On the charging shaft of a breaker, a hand lever's plate and a motor-driven freewheel sit side by side. They need to be kept apart.

The shaft is 14.94 mm in diameter here. Measured along it from the lever plate's inner face, the plate ends at 4 mm and the freewheel begins at 14.5. The freewheel's inner ring is fixed to the shaft; its outer ring, 35 mm across, turns separately and must not be touched. The lever plate rocks through 56° on the shaft and has to stay free, with about 0.2 mm of side play, while a hand pulls it slightly askew. Studs on the lever plate circle the shaft at 34 mm radius or more. The part is slid on from the shaft's end before the freewheel. One is needed in each of 3,000 breakers a year.

The gap is 14.5 − 4 = 10.5 mm, and the lever needs 0.2 mm of it as play, so the distance piece is 10.3 mm long. A plain ring does the whole job.

The bore is 15.1 mm, an easy slide on the 14.94 mm shaft. The outside diameter is the real choice. The ring should give the rocking lever plate a steady face, yet press only on the freewheel's inner ring. At 20 mm its wall is 2.45 mm thick, which less the chamfer leaves a flat face 2.15 mm wide close to the shaft, and stays 7.5 mm inside the freewheel's outer edge.

It is turned from free-cutting steel bar and zinc plated. Both faces are cut on the lathe, so they are square to the bore and the lever plate doesn't bind at one point of its swing. The outer edges have 0.3 mm chamfers.

The model, in OpenSCAD:

```openscad
// Handle spacer. Its origin is at its lever end, 4.2 mm from the lever plate's inner face.
// handle_x, gear_x (the gear wheel round the freewheel) and freewheel_x are measured along the shaft from the breaker's middle.

$fn = 96;

end_play = 0.2;
handle_x = 54;
handle_t = 4;
gear_x = 69.5;
gear_t = 10;
freewheel_w = 11;
freewheel_x = gear_x + gear_t - freewheel_w;

outside = 20;
bore = 15.1;
length = freewheel_x - handle_x - handle_t - end_play;
edge = 0.3;

// A turned ring along x from the origin. Both ends are chamfered.
module turned(d, length, bore, edge) {
    rotate([0, 90, 0])
        rotate_extrude()
            polygon([
                [bore / 2, 0],
                [d / 2 - edge, 0],
                [d / 2, edge],
                [d / 2, length - edge],
                [d / 2 - edge, length],
                [bore / 2, length]
            ]);
}

turned(outside, length, bore, edge);
```
